- Shields the cables that rise behind the upright base motor of a welding robot from spatter and knocks.
- Datum: the motor's axis, x forward, y left, z up from the robot's foot.
- Fixing: a vertical milled face at x = −158.5 that looks backward, with M5 threads at y = ±30, z = 258.
- Cables come up through the casting behind the motor and run to sockets at about z = 475 and above; some cross to the left at the top.
- The motor is 130 square.
- Forward of x = −100 the casting rises, to about z = 350 at x = −80 and 372 under the motor.
- A 32 mm harness and a 28 mm hose leave sideways below; the harness's centre is at z = 291.
- It must come off backward with two screws, for work on the cables.
- 400 a year.

The cables need cover behind and on both sides but must leave at the top, so the hood is an open U with no roof. It is laser-cut from 4 mm S235, with both wings bent, then powder-coated.

It is 132 wide outside, 1 more than the motor on each side. The wings reach forward to x = −80. Their lower front corners are cut away ahead of x = −100 up to z = 375, which clears the casting.

The wings start at z = 314. The harness's top is at 291 + 16 = 307, so it passes under them with 7 to spare. Only a tab 108 wide goes on down to the fixing face, with the two 5.5 holes at z = 258. The top edge is at z = 455, just under the sockets, so that the cables can turn over it to either side. With both screws out, nothing holds the hood and it draws straight back.

CAD program (CadQuery, mm):

```python
"""Hood."""

import cadquery as cq

CLEAR = {3: 3.4, 4: 4.5, 5: 5.5, 6: 6.6, 8: 9, 10: 11, 12: 13.5, 14: 15.5, 16: 18, 20: 22}

HOOD_BACK, HOOD_T, HOOD_TAB, HOOD_SCREW_Z, HOOD_SCREW_GAP = -162.5, 4, 54, 258, 60
HOOD_FRONT, HOOD_HALF, HOOD_LOW, HOOD_HIGH, HOOD_NOTCH = -80, 66, 314, 455, (-100, 375)

inside = (
    cq.Workplane("XY", origin=(HOOD_BACK + HOOD_T, 0, HOOD_LOW))
    .box(HOOD_FRONT - HOOD_BACK - HOOD_T, 2 * (HOOD_HALF - HOOD_T), HOOD_HIGH - HOOD_LOW, centered=(False, True, False))
    .edges("|Z and <X")
    .fillet(HOOD_T)
)

notch = (
    cq.Workplane("XY", origin=(HOOD_NOTCH[0], 0, HOOD_LOW - 1))
    .box(-HOOD_NOTCH[0], 2 * HOOD_HALF, HOOD_NOTCH[1] - HOOD_LOW + 1, centered=(False, True, False))
    .edges("|Y and <X and >Z")
    .fillet(12)
)

tab = (
    cq.Workplane("XY", origin=(HOOD_BACK, 0, HOOD_SCREW_Z - 13))
    .box(HOOD_T, 2 * HOOD_TAB, HOOD_LOW - HOOD_SCREW_Z + 13, centered=(False, True, False))
    .edges("|X and <Z")
    .fillet(4)
    .faces("<X")
    .workplane(origin=(HOOD_BACK, 0, HOOD_SCREW_Z))
    .pushPoints([(-HOOD_SCREW_GAP / 2, 0), (HOOD_SCREW_GAP / 2, 0)])
    .hole(CLEAR[5])
)

hood = (
    cq.Workplane("XY", origin=(HOOD_BACK, 0, HOOD_LOW))
    .box(HOOD_FRONT - HOOD_BACK, 2 * HOOD_HALF, HOOD_HIGH - HOOD_LOW, centered=(False, True, False))
    .edges("|Z and <X")
    .fillet(2 * HOOD_T)
    .cut(inside)
    .cut(notch)
    .union(tab)
)

result = hood
```
